Sorted pucks slide down a sheet-metal chute that sticks out from a conveyor beam. This bracket carries the chute. Make 120 a year.

Datum: the centre of the slot in the beam's upright front face, which is 25 mm high and flat to 10.5 mm above and below.

1. Two M4 screws go level into that slot, 16 mm apart, and are driven from the front once the bracket is in place.
2. The chute falls away from the beam at 12°. Its underside meets the beam's face 10 mm above the datum.
3. Four M4 studs, 25 long, stand square under the chute, at 20 mm to each side. They are 14 and 44 mm down the slope from where the floor's upper face (2 mm sheet) meets the beam. Each has a weld collar, 5.5 across and 0.8 high. A nut of 3.2 mm goes on each.
4. A hand may press down with 100 N, 162 mm out from the beam.

The hand's 16.2 N·m tries to peel the bracket off the beam about its lower edge, 10.5 mm under the screws. That is 1,550 N, or about 770 N on each M4, which they can take.

I slice a 20 mm slab from 50 mm square 6061 bar at 12°. Its top then lies flat under the chute while its back stands flat on the beam, and no wedge is needed. The 25 mm studs pass the 20 mm and still fill their nuts.

A 30 mm gap milled in from the front makes it a fork and gives the driver a straight way to both screws. It leaves an 8 mm back and two prongs, 10 wide, centred on the studs. At the inner stud hole the prongs see about 14,900 / 733 mm³ = 20 N/mm².

Each stud hole is countersunk to 7.5 mm, so that the weld collar doesn't hold the chute off.

The model, in CadQuery:

```python
"""Chute bracket. A sloping fork from square bar that carries a chute; origin on the beam's front slot."""

from math import cos, radians, tan
import cadquery as cq

CLEAR = {3: 3.4, 4: 4.5, 5: 5.5}
BAR = 25
BEAM_Z = 175
CHUTE_T = 2
CHUTE_SLOPE = 12
CHUTE_Z = 187
CHUTE_STUDS = [(x, -down) for x in (-20, 20) for down in (14, 44)]  # welded under the floor
FORK_W, FORK_T, FORK_BACK, FORK_GAP, FORK_SCREWS, STUD_RELIEF = 50, 20, 8, 30, 8, 7.5

CHUTE_SEAT = cq.Location((0, 0, CHUTE_Z - BEAM_Z), (CHUTE_SLOPE, 0, 0))
FORK_TOP = CHUTE_Z - BEAM_Z - CHUTE_T / cos(radians(CHUTE_SLOPE))
FORK_H, FORK_FALL = FORK_T / cos(radians(CHUTE_SLOPE)), FORK_W * tan(radians(CHUTE_SLOPE))
FORK_FACE = cq.Plane(CHUTE_SEAT * cq.Location((0, 0, -CHUTE_T)))

tip = FORK_TOP - FORK_FALL
gap = cq.Workplane("XY", origin=(0, -FORK_W, 0)).box(
    FORK_GAP, FORK_W - FORK_BACK, 2 * BAR, centered=(True, False, True)
)
fork = (
    cq.Workplane("YZ")
    .polyline([(-FORK_W, tip - FORK_H), (0, FORK_TOP - FORK_H), (0, FORK_TOP), (-FORK_W, tip)])
    .close()
    .extrude(FORK_W / 2, both=True)
    .cut(gap)
    .copyWorkplane(cq.Workplane("ZX"))
    .pushPoints([(0, -FORK_SCREWS), (0, FORK_SCREWS)])
    .hole(CLEAR[4])
    .copyWorkplane(cq.Workplane(FORK_FACE))
    .pushPoints(CHUTE_STUDS)
    .cskHole(CLEAR[4], STUD_RELIEF, 90)
)

result = fork
```
